Inside a robot's plastic box, 166 x 150 mm in the clear, a carrier lies against the roof and holds the electronics and battery hanging from it. From the box's middle, with y towards the back, four M3 bolts pass at x -66 and 64, y ±60; they hang the box and what is below it, about 30 N, and the carrier must close a 9.6 mm O-ring recess in the roof round each. A circuit board needs four M3 standoffs at x -42 and 50, y -14 and 40. A battery holder needs two M4 studs at x -42.5 and 50.5, y -49; the battery weighs 0.39 kg. Cable sockets and an aerial come through the roof between x -53 and 30 at y 60, with flanges up to 20 mm across. Ten carriers a year go into the robots.

The roof is thin plastic, so the carrier has to spread the bolts' load and hold the studs and standoffs. A flat 2 mm plate of 5052 does both. It is soft enough for studs and standoffs to be pressed in, which leaves no loose nuts above the plate.

It measures 160 x 144 mm, 3 mm clear of the walls all round. Plain 3.4 mm holes pass the four bolts, and the flat metal round them closes the O-ring recesses. A notch 91 mm wide, open to the back edge from y 48, clears the sockets and the aerial, yet leaves the corners with the rear bolts whole.

The outline and bolt holes are laser-cut. The seats of the pressed-in parts, 4 mm for the studs and 4.2 mm for the standoffs, are drilled and reamed, because their grip depends on the hole's size. The plate is then tumbled to take off the edges.

CAD program (FreeCAD, mm):

```python
"""Upper chassis."""

import FreeCAD as App
import Part
from FreeCAD import Vector

SIDES = (-1, 1)
CLEAR = {2.5: 2.7, 3: 3.4, 4: 4.5, 5: 5.5}
P15_SIZE = 15
CARRIAGE_HALF = 62.5
UPRIGHT_X = CARRIAGE_HALF - P15_SIZE / 2
BOX_X = 11
CROSS_BAR_X = (-UPRIGHT_X, 75)
CROSS_BOLT_Y = 60
BAR_BOLTS = [(x, side * CROSS_BOLT_Y) for x in CROSS_BAR_X for side in SIDES]
CHASSIS_T = 2
UPPER_CHASSIS = (160, 144)
CHASSIS_R = 6
PORT_NOTCH = (-45, 46, 48)
STANDOFF_D = 4.2
BATTERY_AT = (15, -49)
STRAP_HOLE = 46.5
STRAP_STUDS = [(BATTERY_AT[0] + side * STRAP_HOLE, BATTERY_AT[1]) for side in SIDES]
DRIVE_BOARD_HOLES = (92, 54)
DRIVE_BOARD_AT = (15, 13)
corners = lambda w, h, x=0, y=0: [(x + a * w / 2, y + b * h / 2) for a in SIDES for b in SIDES]


def in_box(points):
    """Points of the robot, counted from the middle of a box."""
    return [(x - BOX_X, y) for x, y in points]


def rounded_plate(length, width, x, y):
    """Plate with rounded corners, from its low corner."""
    box = Part.makeBox(length, width, CHASSIS_T, Vector(x, y, 0))
    upright = [e for e in box.Edges if e.BoundBox.ZLength > CHASSIS_T / 2]
    return box.makeFillet(CHASSIS_R, upright)


UPPER_CHASSIS_HOLES = {CLEAR[3]: in_box(BAR_BOLTS)}
UPPER_CHASSIS_SEATS = {4: in_box(STRAP_STUDS), STANDOFF_D: in_box(corners(*DRIVE_BOARD_HOLES, *DRIVE_BOARD_AT))}

x0, x1, y0 = PORT_NOTCH
plate = rounded_plate(*UPPER_CHASSIS, -UPPER_CHASSIS[0] / 2, -UPPER_CHASSIS[1] / 2)
plate = plate.cut(rounded_plate(x1 - x0, UPPER_CHASSIS[1], x0 - BOX_X, y0))
for d, places in {**UPPER_CHASSIS_HOLES, **UPPER_CHASSIS_SEATS}.items():
    for x, y in places:
        plate = plate.cut(Part.makeCylinder(d / 2, CHASSIS_T + 2, Vector(x, y, -1)))

result = plate
Part.show(result)
```
